Body file holders are pushed from the back. This part takes that push and also levers the flexible file into a curve. Measure from the axis of the file screw, at the upper face of the strip on which the handle sits.

What it has to do:
- Clamp a 20 mm wide strip, with a 35 mm wide file under it, by one M5 screw. The screw reaches 11 mm above the datum, or 13 mm when no file is fitted.
- Hold a link eye, 4 mm thick, on a 4 x 24 mm spring pin 95.5 mm forward and 43.8 mm up. The eye swings 15 degrees each way; the link force reaches 600 N.
- Clear the strip when it curves up toward the handle at 860 mm radius.
- Take 150 N of forward push from a full hand, often dusty.
- Stay within the file's width and within 16 mm behind the datum, where the strip ends.

It should be light for long use. We need 10,000 a year from a foundry whose pressure dies stop at 7 mm walls.

A full hand pushing forward calls for a pistol grip. I lean it forward over the file, so that the handle ends 13.5 mm behind the screw.

The heel and the 16 mm pin boss are too thick for a pressure die, so this is a gravity die casting in A356, painted. It parts on the middle plane, with 3 degrees of draft on the grip and 2 elsewhere.

The grip is 23.5 mm wide at its rim. Between the rims it thins to a 5 mm web, which saves metal and still fills. Studs 3 mm square at 4 mm pitch, 0.8 mm high, give a dusty hand some hold.

Only a pad of about 24 x 20 mm touches the strip, so the screw draws up tight on a faced surface. The rest of the underside stands clear, and under the arm it rises forward, which leaves room for the curved strip.

A ribbed arm reaches the pin. Its end is slit 4.4 mm wide for the eye, with 0.2 mm free on each side. The M5 thread is 17 mm deep, 4 mm more than the screw's longest reach.

CAD program (FreeCAD, mm):

```python
"""Rear handle. The origin is on the screw's axis, 1.2 mm below the seat that rests on the strip; forward is -X, up is +Y."""

import FreeCAD as App
import Part
from FreeCAD import Vector
from math import acos, atan2, copysign, cos, radians, sin, tan

STRIP_W = 20
GROOVE_DEPTH = 1.2
SCREW_D = 5
SCREW_PITCH = 0.8
PIN_D = 4
SOLE_W, FORK_W, RIB_W, PIN_Y = 26, 14, 9, 45
FORK_GAP, FORK_DEPTH = 4.4, 14
BOSS_RING_D, BOSS_RING_H, PIN_MOUTH = 8, 0.3, 4.8
DRAFT, EDGE_R, RIB_EDGE_R, BLEND, THROAT_R = 2, 1, 2, 1, 1.5
SEAT_STOCK = 1  # faced off the casting
TAP_DEPTH, DRILL_DEPTH = 17, 19.5
REAR_PIN, REAR_BOSS_D, REAR_BOSS_ARC, REAR_FORK_ANGLE = (-95.5, PIN_Y), 16, -255, 150
REAR_SOLE = [(-82, 17, 44), (-48.5, 11.5, 1.5), (-45, 16, 4), (13.5, 20.5, 2.5), (13.5, 7.5, 2), (-26, 3, 170), (-94.5, 9.5, 45)]
REAR_RIB = [(-83, 20, 0), (-61, 10, 0), (-29, 10, 0), (-29, 22, 2.5), (-44, 19.5, 50), (-80, 28.5, 0)]
REAR_FORK = [(-98, 43, 0), (-93, 27, 25), (-80.5, 17, 0), (-73.5, 29, 1.5), (-83, 33.5, 20), (-91, 46, 0)]
SEAT_Y = GROOVE_DEPTH  # height of the faced seat above the origin
SEAT = [(-15, SEAT_Y - SEAT_STOCK, 2), (9, SEAT_Y - SEAT_STOCK, 2), (9, 10, 0), (-16, 10, 0)]
GRIP = [(11, 8, 4), (6, 59, 88), (-40, 95.5, 14), (-40, 113.5, 4), (-60, 103.5, 100), (-80.5, 89, 4),
        (-51, 63.5, 150), (-28, 38.5, 22), (-35, 18.5, 11), (-43, 14.5, 4), (-43, 7, 4)]
GRIP_W, GRIP_DRAFT, GRIP_EDGE_R = 23.5, 3, 2.5
PANEL_MOUTH = [(6, 18, 2), (1.5, 57, 84), (-44, 93.5, 18), (-44, 107.5, 2), (-59, 99.5, 96), (-74, 88.5, 2),
               (-48.5, 66.5, 150), (-23.5, 39.5, 26), (-32.5, 14, 2)]
PANEL_FLOOR = [(2.5, 27.5, 2), (-2, 56.5, 68), (-46.5, 92.5, 14), (-46.5, 103.5, 2), (-58, 97.5, 94), (-71, 88.5, 2),
               (-47, 68, 150), (-22, 41, 24), (-26, 24.5, 2)]
WEB_T = 5  # thick enough for a gravity die to fill
STUD, STUD_PITCH, STUD_H, STUD_TAPER = 3, 4, 0.8, 15
WAFFLE_AT, WAFFLE_ANGLE, WAFFLE_ROWS = (-27, 66.5), -42, 29

ORIGIN, X, Y, Z = Vector(0, 0, 0), Vector(1, 0, 0), Vector(0, 1, 0), Vector(0, 0, 1)


def outline(corners, z=0, inset=0):
    """A closed outline of straights and tangent arcs, counterclockwise, moved inward by the inset."""
    points = [Vector(x, y, z) for x, y, _ in corners]
    arcs = []
    for i, (_, _, radius) in enumerate(corners):
        before = (points[i] - points[i - 1]).normalize()
        after = (points[(i + 1) % len(points)] - points[i]).normalize()
        half_turn = before.getAngle(after) / 2
        side = copysign(1, before.cross(after).z)  # 1 at an outside corner, -1 at an inside one
        outward = (before - after).normalize()
        corner = points[i] - outward * (side * inset / cos(half_turn))
        r = radius - side * inset if radius else 0
        centre = corner - outward * (r / cos(half_turn))
        setback = r * tan(half_turn)
        start, middle, end = corner - before * setback, centre + outward * r, corner + after * setback
        if r and arcs and abs(r - arcs[-1][3]) < 1e-6 and (start - arcs[-1][2]).Length < 1e-6:
            # Two equal corners that meet are a single arc
            start, middle = arcs.pop()[0], start
        arcs.append((start, middle, end, r))
    edges = []
    for i, (start, middle, end, r) in enumerate(arcs):
        if r:
            edges.append(Part.Arc(start, middle, end).toShape())
        following = arcs[(i + 1) % len(arcs)][0]
        if (following - end).Length > 1e-6:
            edges.append(Part.LineSegment(end, following).toShape())
    return Part.Wire(edges)


def sole_outline(corners, pin, boss_d, boss_arc):
    """Sole and arm: the underside runs on a tangent into the boss of the pin."""
    reach = Vector(*corners[-1][:2], 0) - Vector(*pin, 0)
    start = atan2(reach.y, reach.x) + copysign(acos(boss_d / 2 / reach.Length), boss_arc)
    arc = radians(boss_arc)
    end = start + arc
    # The boss is two rounded corners that meet halfway round it
    corner_r = boss_d / 2 / cos(arc / 4)
    boss = [(pin[0] + corner_r * cos(a), pin[1] + corner_r * sin(a), boss_d / 2) for a in (start + arc / 4, end - arc / 4)]
    run = copysign(2 * THROAT_R, boss_arc)
    throat = (
        pin[0] + boss_d / 2 * cos(end) - run * sin(end),
        pin[1] + boss_d / 2 * sin(end) + run * cos(end),
        THROAT_R,
    )
    return [*boss, throat, *corners][::-1]


def cast_pad(corners, width, edge_r=EDGE_R, angle=DRAFT):
    """The half of a cast feature above the parting plane, drafted and rounded."""
    height = width / 2
    top = outline(corners, height, height * tan(radians(angle)))
    pad = Part.makeLoft([outline(corners), top], True, True)
    top_face = max(pad.Faces, key=lambda face: face.CenterOfMass.z)
    return pad.makeFillet(edge_r, top_face.Edges)


def blend_pad(part, pad):
    """Add a feature to a half casting and round the inside corners that it makes."""
    old_edges = Part.Compound(part.Edges + pad.Edges)

    def is_seam(edge):
        middle = edge.valueAt(edge.getParameterByLength(edge.Length / 2))
        return middle.z > 0.01 and Part.Vertex(middle).distToShape(old_edges)[0] > 1e-3

    joined = part.fuse(pad).removeSplitter()
    return joined.makeFillet(BLEND, [edge for edge in joined.Edges if is_seam(edge)])


def rear_casting():
    floor = outline(PANEL_FLOOR, WEB_T / 2)
    floor_face = Part.Face(floor)

    # Sunk panel with its waffle of square studs
    panel = Part.makeLoft([floor, outline(PANEL_MOUTH, GRIP_W / 2)], True, True)
    grip = cast_pad(GRIP, GRIP_W, GRIP_EDGE_R, GRIP_DRAFT).cut(panel)
    floor_edges = [
        edge
        for face in grip.Faces
        if abs(face.CenterOfMass.z - WEB_T / 2) < 0.01
        for edge in face.Edges
    ]
    grip = grip.makeFillet(BLEND, floor_edges)

    base = STUD / 2
    top = base - STUD_H * tan(radians(STUD_TAPER))
    stud = Part.makeWedge(-base, 0, -base, -top, -top, base, STUD_H, base, top, top)
    stud = stud.rotated(ORIGIN, X, 90).rotated(ORIGIN, Z, WAFFLE_ANGLE)
    waffle = App.Placement(Vector(*WAFFLE_AT, WEB_T / 2), App.Rotation(Z, WAFFLE_ANGLE))
    studs = []
    for i in range(WAFFLE_ROWS):
        for j in range(WAFFLE_ROWS):
            middle = (WAFFLE_ROWS - 1) / 2
            at = waffle.multVec(Vector((i - middle) * STUD_PITCH, (j - middle) * STUD_PITCH, 0))
            if floor_face.distToShape(Part.Vertex(at))[0] < STUD / 2:
                studs.append(stud.translated(at))
    grip = grip.fuse(studs)

    part = cast_pad(sole_outline(REAR_SOLE, REAR_PIN, REAR_BOSS_D, REAR_BOSS_ARC), SOLE_W)
    part = blend_pad(part, cast_pad(REAR_RIB, RIB_W, RIB_EDGE_R))
    part = blend_pad(part, cast_pad(REAR_FORK, FORK_W))
    part = blend_pad(part, cast_pad(SEAT, STRIP_W))
    part = part.cut(Part.makeCylinder(BOSS_RING_D / 2, BOSS_RING_H, Vector(*REAR_PIN, SOLE_W / 2), -Z))
    half = part.fuse(grip)
    return half.fuse(half.mirror(ORIGIN, Z))  # the far side


casting = rear_casting()
pin = REAR_PIN
fork_angle = REAR_FORK_ANGLE
seat_y = SEAT_Y

facing = Part.makeBox(2 * SOLE_W, 2 * SEAT_STOCK, 2 * SOLE_W, Vector(-SOLE_W, seat_y - 2 * SEAT_STOCK, -SOLE_W))
fork_gap = (
    Part.makeBox(2 * FORK_DEPTH, 4 * FORK_DEPTH, FORK_GAP, Vector(-FORK_DEPTH, -2 * FORK_DEPTH, -FORK_GAP / 2))
    .rotated(ORIGIN, Z, fork_angle)
    .translated(Vector(*pin, 0))
)

pin_top = Vector(*pin, SOLE_W / 2 - BOSS_RING_H)
pin_hole = Part.makeCylinder(PIN_D / 2, SOLE_W, pin_top, -Z)
pin_mouth = Part.makeCone(PIN_MOUTH / 2, 0, PIN_MOUTH / 2, pin_top, -Z)  # 90 degrees

screw_at = Vector(0, seat_y, 0)
drilling = Part.makeCylinder((SCREW_D - SCREW_PITCH) / 2, DRILL_DEPTH, screw_at, Y)
thread = Part.makeCylinder(SCREW_D / 2, TAP_DEPTH, screw_at, Y)

result = casting
for tool in (facing, fork_gap, pin_hole, pin_mouth, drilling, thread):
    result = result.cut(tool)

Part.show(result)
```
